On a robot's wrist, a round aluminium cover has an opening in its flat outer face. The part wanted here shuts that opening and keeps the reducer's grease in.

- Opening: 64 mm across, on the cover's axis.
- Flat face round it: 112 mm across.
- Twelve M4 threads on an 82 mm circle, the first 15° from the x axis; they run right through 8 mm of metal into the grease room.
- A 6 mm grease port in the same face, 52 mm from the axis, must stay free.
- Pressure while greasing: up to 0.5 bar.
- It may stand up to 8 mm above the face, fixings included.
- Splashes and dust outside. It is taken off for service and handled without gloves.
- Quantity: 1,200 a year.

A flat disc is enough. At 0.5 bar over a 64 mm opening, a 3 mm steel sheet is stressed to only about 7 MPa, so it needs no rim or dishing.

The grease port limits the size. Its edge lies 49 mm from the axis, and the disc's radius is 48 mm, which leaves 1 mm. Inside the ring of screws there is still a band almost 7 mm wide for liquid gasket. That band doesn't stop grease that comes up the threads from behind, so the screws must be set with medium thread lock, which seals them and still lets them out for service.

Twelve holes of 4.5 mm match the threads. They lie about 21 mm apart, so the thin sheet is pressed down evenly between them. With M4 heads on top, the whole stands about 7 mm high.

I cut it from DC01 sheet by laser, holes and rim in one go. Tumbling takes off the sharp edge for bare hands, and paint keeps off rust.

The model, in CadQuery:

```python
"""Grease cap."""

import cadquery as cq

SHEET = 3.04
CLEARANCE = {3: 3.4, 4: 4.5, 5: 5.5, 6: 6.6, 8: 9, 10: 11, 12: 13.5, 16: 17.5, 20: 22}
GREASE_CAP_D = 96

result = (
    cq.Workplane("XY")
    .circle(GREASE_CAP_D / 2)
    .polarArray(82 / 2, 180 / 12, 360, 12)
    .circle(CLEARANCE[4] / 2)
    .extrude(SHEET)
)
```
